After each refit we level an underwater vehicle in a tank, and this part is the ballast on either side that we adjust. At full size it should weigh at least 9 kg in seawater, and the workshop must be able to shorten it the same day.

It lives in a round pocket in the hull's foam side, 162 mm across and 78 mm deep, with its axis horizontal. At depth the pocket closes by about 1 mm across and 0.5 mm in depth, and mustn't grip the part. A flat cover closes the mouth. An M6 screw on the pocket's axis comes through the cover and reaches 18 mm beyond its inner face; the part hangs on it. The pocket is flooded with seawater. Four a year.

A plain cylinder fills a round pocket best, and it can be shortened with one saw cut. It is 160 mm across and 76 mm long. That leaves about 1 mm across and 1.5 mm in depth when the foam has shrunk.

The volume is 1.53 litres. In steel that is 12 kg in air and 10.4 kg in seawater, which meets the 9 kg. Aluminium would give only 2.6 kg.

The blank is sawn from 170 mm S235 round bar and turned to 160 mm. Rolled 160 mm bar can be a millimetre or two oversize, and the pocket would grip it at depth. One M6 hole, threaded 20 mm deep in the face behind the cover, takes the 18 mm of screw. Trimming is done from the other end, so the thread stays whole. Paint protects the steel, and a fresh cut has to be painted again.

CAD program (CadQuery, mm):

```python
"""Trim weight, drawn upright: z is the pocket's axis and points out through the cover, whose inner face is at z = 0."""

import cadquery as cq

PITCH = {6: 1}

r, h = 160 / 2, 76
d, depth = 6, 20

weight = cq.Workplane("XY").circle(r).extrude(-h)

# Blind tapped hole, drilled three pitches past the thread.
weight = (
    weight.faces(">Z")
    .workplane(origin=(0, 0, 0))
    .hole(d, depth)
    .faces(">Z")
    .workplane(origin=(0, 0, 0))
    .hole(d - PITCH[d], depth + 3 * PITCH[d])
)

result = weight
```
